Each driven wheel of a robotic mower needs a hub between its gearmotor's steel shaft and its polypropylene rim. The shaft is 12 mm thick up to a shoulder, the datum; from there a hexagon 10 mm across flats runs out 22.5 mm and ends in an M5 hole, for a screw with a 25 mm washer. The rim surrounds the hub from 2 to 23 mm and must be held both ways along the axle. Peak torque is 4.5 N m in either direction, the wheel may carry 80 N, and wet grass and fertiliser reach the joint. With two a mower, 60,000 are needed a year.

At 4.5 N m, each flat of the shaft's hexagon pushes with about 4.5 / (6 × 0.0025 m) = 300 N. Polypropylene would creep under that at every reversal, so the hub is stainless steel. Pressing and sintering gives all three hexagons in one stroke, and 60,000 a year carries the die.

The bore is 10.08 mm across flats, for little backlash. Outside, 19 mm across flats spreads the torque: the rim, moulded round it, sees under 4 MPa at peak. A flange 24 mm across flats and 2 mm thick stops the rim on the inside, and the washer stops it on the outside.

The hub is 23 mm long, 0.5 mm more than the shaft's hexagon, so the screw clamps steel against the shoulder. Only about 25 mm² bears there, which limits the screw's pull: 2 kN already gives 80 MPa.

CAD program (OpenSCAD, mm):

```openscad
// Wheel hub. Takes the shaft's hexagon and the pull of the wheel screw; the rim lies between its flange and the washer.
// z = 0 is the wheel's outer face, and z points outward; the shaft's shoulder is at z = -34.

$fn = 96;

WHEEL_WIDTH = 34;
WEB_Z = -11;
WHEEL_HUB = 19;
WHEEL_HUB_PLAY = 0.08;
WHEEL_HUB_FLANGE = [24, 2];
WHEEL_HEXAGON = 10;

eps = 0.01;

module hexagon(flats, z0, z1) {
    translate([0, 0, z0])
        cylinder(h = z1 - z0, r = flats / sqrt(3), $fn = 6);
}

difference() {
    union() {
        hexagon(WHEEL_HUB, -WHEEL_WIDTH, WEB_Z);
        hexagon(WHEEL_HUB_FLANGE[0], -WHEEL_WIDTH, WHEEL_HUB_FLANGE[1] - WHEEL_WIDTH);
    }
    hexagon(WHEEL_HEXAGON + WHEEL_HUB_PLAY, -WHEEL_WIDTH - eps, WEB_Z + eps);
}
```
